Food and sauce leave a turning pot over its lip. A ring on that lip must carry them clear of the gap between the pot and the fixed casing around it.

- Datum: the end of the pot's lip, on the pot's axis. Outward is positive.
- The pot is 2 mm stainless 430, 344 mm inside at the lip. The ring joins it for good and must not narrow the opening.
- The casing's collar ends at -22.7 mm, where its outside diameter is about 418 mm. It widens to 452 mm at -97 mm.
- The pot turns at 60 rpm and the collar stands still. Cooling air must escape between them.
- Up to 250 °C, with oil, salt and sauce. Food must not stick, and hands wipe the ring daily.
- The pot tilts from 20 degrees behind upright, over mouth up, to 60 degrees below level.
- Required: 300 a year.

Sauce has to run outward past the collar and drip from an edge of its own. The ring is therefore a flat flange from the 344 mm opening out to 436 mm, turned back into a skirt. The skirt ends at -26.5 mm, so it overlaps the collar by almost 4 mm, and about 7 mm of air between them lets the pot turn and the cooling air out.

I make it of 1.5 mm stainless 430 like the pot, so both grow alike when hot and weld without trouble. A round shell at 300 a year suits spinning, which needs only a simple mandrel. The outer corner has an inside radius of 8 mm, easy to form and to wipe.

Rim and lip are broken by 0.2 mm for the hands that clean them. After welding, ring and pot get one PTFE coat of 35 µm, so no bare seam is left for food to stick to.

The model, in OpenSCAD:

```openscad
/* Mouth ring, from the end of the pot's lip. Here z points inward, toward the pot's bottom, so heights have the opposite sign to the brief's. */

$fn = 360;

STIFF = 1.5;
EDGE_BREAK = 0.2;
MOUTH_R = 172;
RING_R = 218;
RING_H = 28;
RING_EDGE = 8;

BEND_STEPS = 24;

// Points of the ring's bend, at radius r about the bend's centre, from angle a to angle b.
function bend(r, a, b) = [
    for (i = [0 : BEND_STEPS])
        let (t = a + (b - a) * i / BEND_STEPS)
        [RING_R - STIFF - RING_EDGE + r * cos(t), RING_EDGE + r * sin(t)]
];

// Section of the spun sheet (radius, z), with the rim and the lip's outer edge broken.
module section() {
    top = RING_H - STIFF;
    inside = RING_R - STIFF;
    polygon(concat(
        [[MOUTH_R, 0]],
        bend(RING_EDGE, -90, 0),
        [
            [inside, top - EDGE_BREAK],
            [inside + EDGE_BREAK, top],
            [RING_R - EDGE_BREAK, top],
            [RING_R, top - EDGE_BREAK]
        ],
        bend(RING_EDGE + STIFF, 0, -90),
        [
            [MOUTH_R + EDGE_BREAK, -STIFF],
            [MOUTH_R, -STIFF + EDGE_BREAK]
        ]
    ));
}

rotate_extrude() section();
```
